Top and bottom of each core-and-coil unit need a part that holds the core together. The bottom one bolts to the rack; on two of a transformer's three units the top one carries an insulating board, with M8 bolts in the same places. One design for both ends, please, so 6,000 a year.

Datum is the centre of its outer face, x along the core. The core is 306.4 mm long with its end liners, and 146 mm wide with its side packing. Under a 2 mm liner its yoke is 30 mm deep; the coil starts right below. At each end of the core, x ±153.2, pass a 32 × 1.5 mm strap at y 0 and two 19 × 0.6 mm steel bands at y ±50, each pulled to 2 kN. Rack bolts are M8 at x ±175, y ±40. M5 earth screws go through the sides at x ±162, 22 mm from the datum face. A unit weighs about 70 kg and stands in hot oil.

A channel does both jobs: its web presses on the yoke and its flanges keep the core from moving sideways. I use 3 mm S235, laser-cut and flanged, bare because it lives in oil.

Inside it is 146 mm wide, to fit the packed core. The flanges are 35 mm deep over all, so they end where the coil begins. The length is 384 mm, which carries the web past the rack bolts at ±175. Held there, a 70 kg unit bends the lower pan with about 35 N m, some 17 MPa at the flange edges.

Slots 4 mm wide let the strap and bands run straight down the core's ends; each is 1 mm longer than what passes through it. The M8 holes are 9 mm. The 5.5 mm earth holes go through both flanges at both ends, so the same pan fits top and bottom, either way round.

The model, in CadQuery:

```python
"""Core pan."""

import cadquery as cq

CLEARANCE = {3: 3.4, 4: 4.5, 5: 5.5, 6: 6.6, 8: 9}  # ISO 273 medium, by the screw's size
CORE_BUILD = 30
CORE_STRIP = 140
WINDOW_W = 92
WINDOW_H = 180
LINER_T = 2
PAN_T = 3
PAN_L = 384
RIM_PACKER_T = 3
LEG_LINER_T = 0.8
TIE_W = 32
CORE_BAND_W = 19
CORE_BAND_Y = 50
PAN_SLOT = 4
CORE_EARTH_SCREW = (162, -103)
PAN_BOLTS = [(x, y) for x in (-175, 175) for y in (-40, 40)]
LOOP_W = WINDOW_W + 2 * CORE_BUILD
LOOP_X = (LOOP_W + LEG_LINER_T) / 2
STRAP_X = LOOP_X + LOOP_W / 2 + LEG_LINER_T
CORE_TOP = WINDOW_H / 2 + CORE_BUILD
UNIT_TOP = CORE_TOP + LINER_T + PAN_T
PAN_RIM = UNIT_TOP - WINDOW_H / 2
PAN_SIDE = CORE_STRIP / 2 + RIM_PACKER_T + PAN_T

screw_x, screw_z = CORE_EARTH_SCREW

# bends are one thickness inside
inside = (
    cq.Workplane("XY", origin=(0, 0, -PAN_RIM))
    .box(PAN_L, 2 * (PAN_SIDE - PAN_T), PAN_RIM - PAN_T, centered=(True, True, False))
    .edges("|X and >Z")
    .fillet(PAN_T)
)
pan = (
    cq.Workplane("XY", origin=(0, 0, -PAN_RIM))
    .box(PAN_L, 2 * PAN_SIDE, PAN_RIM, centered=(True, True, False))
    .edges("|X and >Z")
    .fillet(2 * PAN_T)
    .cut(inside)
)

bolt_holes = cq.Workplane("XY").pushPoints(PAN_BOLTS).circle(CLEARANCE[8] / 2).extrude(2 * PAN_T, both=True)
tie_slots = (
    cq.Workplane("XY")
    .pushPoints([(-STRAP_X, 0), (STRAP_X, 0)])
    .rect(PAN_SLOT, TIE_W + 1)
    .extrude(2 * PAN_T, both=True)
)
band_slots = (
    cq.Workplane("XY")
    .rarray(2 * STRAP_X, 2 * CORE_BAND_Y, 2, 2)
    .rect(PAN_SLOT, CORE_BAND_W + 1)
    .extrude(2 * PAN_T, both=True)
)
earth_holes = (
    cq.Workplane("XZ")
    .pushPoints([(side * screw_x, -UNIT_TOP - screw_z) for side in (-1, 1)])
    .circle(CLEARANCE[5] / 2)
    .extrude(PAN_SIDE + PAN_T, both=True)
)

result = pan.cut(bolt_holes).cut(tie_slots).cut(band_slots).cut(earth_holes)
```
